Each rubber track of a slope mower is driven by one of these, 1,600 a year in all. The track has a 60 mm pitch and is 15 mm thick, with its pitch line at mid-thickness. Its inner face has pockets 16 mm wide, 32 mm long and 11.5 mm deep. The gearmotor's shaft is 25 mm in diameter, with an 8 × 7 mm key 32 mm long, and reaches 38 mm beyond its shoulder; the track's centre lies 20 mm beyond that shoulder. An end washer and screw pull the part against the shoulder. It turns at 75 rpm for about 3.2 km/h, at 60 N m with peaks of 120 N m, in mud and grit.

At 75 rpm, 3.2 km/h asks for 720 mm of track per turn, which is twelve teeth. The pitch radius is 720 / 2π = 114.6 mm; less half the track's thickness, the root radius is 107 mm.

Teeth 14 mm wide and 11 mm high leave 1 mm on each side of the pocket and 0.5 mm at its floor. They narrow from 24 to 11 mm, to enter and leave freely.

Ductile iron, sand-cast, forms teeth, 10 mm web and hub in one piece and stands knocks from stones. Four windows in the web save weight. The bore and both ends of the hub are then turned, so that the teeth run true against the shoulder, and the keyway is broached.

The hub is 40 mm long, centred on the track, and stands 2 mm beyond the shaft so that the end washer clamps it. At 120 N m the key presses on the hub with 9.6 kN, about 133 MPa over its 24 mm of straight flank.

The model, in CadQuery:

```python
"""Sprocket. z = 0 is the track's centre, 20 mm beyond the shaft's shoulder."""

from math import cos, degrees, radians, sin
import cadquery as cq

KEYWAY = {25: (8, 7, 4, 3.3), 17: (5, 5, 3, 2.3)}  # DIN 6885 by shaft: width, height, depth in the shaft and in the hub
SPROCKET_TEETH = 12
SPROCKET_R, TOOTH_H, TOOTH_ROOT, TOOTH_TIP = 107, 11, 24, 11
SPROCKET_W, SPROCKET_RIM_R, SPROCKET_WEB, SPROCKET_HUB_D, SPROCKET_HUB_W = 14, 88, 10, 54, 40
SPROCKET_WINDOWS, WINDOW_R, WINDOW_D, WINDOW_ANGLE = 4, 58, 38, 32
MOTOR_SHAFT = 25


def polar(r, angle):
    return r * cos(radians(angle)), r * sin(radians(angle))


def outline(*corners):
    """A polygon of corners (x, y), or (x, y, radius) where they are rounded."""
    points = [c[:2] for c in corners]
    sketch = cq.Sketch().polygon(points + points[:1])
    for x, y, radius in (c for c in corners if len(c) > 2):
        sketch = sketch.reset().vertices(cq.selectors.NearestToPointSelector((x, y, 0))).fillet(radius)
    return sketch.reset()


def turned(profile):
    """A piece of the half section (r, z) or (r, z, radius), about z."""
    return cq.Workplane("XZ").placeSketch(outline(*profile)).revolve(360, (0, 0, 0), (0, 1, 0))


def keyway(bore):
    """A hub's keyway toward +x."""
    width, _, _, depth = KEYWAY[bore]
    return cq.Workplane("XY").box(bore / 2 + depth, width, 2 * SPROCKET_HUB_W, centered=(False, True, True))


def sprocket_teeth():
    """The sprocket's outline, as a prism."""
    root, tip = SPROCKET_R, SPROCKET_R + TOOTH_H
    at_root, at_tip = degrees(TOOTH_ROOT / 2 / root), degrees(TOOTH_TIP / 2 / tip)
    step = 360 / SPROCKET_TEETH
    teeth = cq.Workplane("XY").moveTo(*polar(root, -at_root))
    for a in (k * step for k in range(SPROCKET_TEETH)):
        teeth = (
            teeth.lineTo(*polar(tip, a - at_tip))
            .lineTo(*polar(tip, a + at_tip))
            .lineTo(*polar(root, a + at_root))
            .threePointArc(polar(root, a + step / 2), polar(root, a + step - at_root))
        )
    return teeth.close().extrude(SPROCKET_HUB_W, both=True).edges("|Z").fillet(3)


def sprocket_window():
    start, end = 45 - WINDOW_ANGLE / 2, 45 + WINDOW_ANGLE / 2
    inner, outer = WINDOW_R - WINDOW_D / 2, WINDOW_R + WINDOW_D / 2

    def cap(angle, side):
        (x, y), (dx, dy) = polar(WINDOW_R, angle), polar(WINDOW_D / 2, angle + side)
        return x + dx, y + dy

    return (
        cq.Workplane("XY")
        .moveTo(*polar(outer, start))
        .threePointArc(polar(outer, 45), polar(outer, end))
        .threePointArc(cap(end, 90), polar(inner, end))
        .threePointArc(polar(inner, 45), polar(inner, start))
        .threePointArc(cap(start, -90), polar(outer, start))
        .close()
        .extrude(SPROCKET_HUB_W, both=True)
    )


def sprocket_dish():
    """Hub, web and rim as a half section, without the bore."""
    half = [(0, SPROCKET_HUB_W / 2), (SPROCKET_HUB_D / 2 - 1, SPROCKET_HUB_W / 2), (SPROCKET_HUB_D / 2, SPROCKET_WEB / 2, 4),
            (SPROCKET_RIM_R - 4, SPROCKET_WEB / 2, 4), (SPROCKET_RIM_R, SPROCKET_W / 2, 3), (SPROCKET_R + 2 * TOOTH_H, SPROCKET_W / 2)]
    return [(r, -z, *rest) for r, z, *rest in half] + half[::-1]


part = turned(sprocket_dish()).intersect(sprocket_teeth())
for k in range(SPROCKET_WINDOWS):
    part = part.cut(sprocket_window().rotate((0, 0, 0), (0, 0, 1), k * 360 / SPROCKET_WINDOWS))
for side in (">Z", "<Z"):
    part = part.faces(side).workplane(origin=(0, 0, 0)).cskHole(MOTOR_SHAFT, MOTOR_SHAFT + 2, 90)
part = part.cut(keyway(MOTOR_SHAFT))

result = part
```
